- Setting: inside a knee actuator, a long ball screw turns within a hollow rod that slides along it. The screw's free end needs support so that it doesn't whip.
- Screw end: a plain 6 mm steel journal, 10 mm long, between the 10 mm screw's shoulder and an E-clip of 9 mm outside diameter.
- Rod: aluminium, 11 mm bore.
- Motion: the screw turns at up to 4,600 rpm, while the rod slides at up to 0.38 m/s and doesn't turn.
- Load: only the screw's own weight and imbalance.
- Lubrication: the screw's grease.
- Quantity: ten a year.
- The part must go on and off with the E-clip alone.

The part sees fast turning on one face and sliding on the other, both at low load. Acetal does both in grease and won't score the aluminium bore, so a plain turned sleeve is enough.

It is 10.7 mm outside, 0.3 mm under the rod's bore. That lets it slide freely; with the play in its own bore, the screw's tip can move 0.2 mm sideways before it is held.

The bore is 6.1 mm on the 6 mm journal, so the sleeve can stay with the rod while the screw turns inside it. Rubbing then happens at the smaller diameter: 1.4 m/s at 4,600 rpm, against 2.6 m/s at the outside.

With 9.8 mm of length it has 0.2 mm of end play between shoulder and clip. Chamfers of 0.3 mm help it into the rod. Bore and outside are finished in one chucking.

CAD program (FreeCAD, mm):

```python
"""Tip guide. Turns freely on the screw's tip, behind an E-clip."""

import FreeCAD as App
import Part
from FreeCAD import Vector

RUN = 0.05
EDGE = 0.3
TIP_D = 6
TIP_L = 10
GUIDE_PLAY = 0.3
ROD_BORE = 11

outside = ROD_BORE - GUIDE_PLAY
bore = TIP_D + 2 * RUN
length = TIP_L - 0.2

base = Vector(0, 0, -length)
ring = Part.makeCylinder(outside / 2, length, base).cut(Part.makeCylinder(bore / 2, length, base))
ring = ring.makeChamfer(EDGE, [e for e in ring.Edges if isinstance(e.Curve, Part.Circle)])

result = ring
Part.show(result)
```
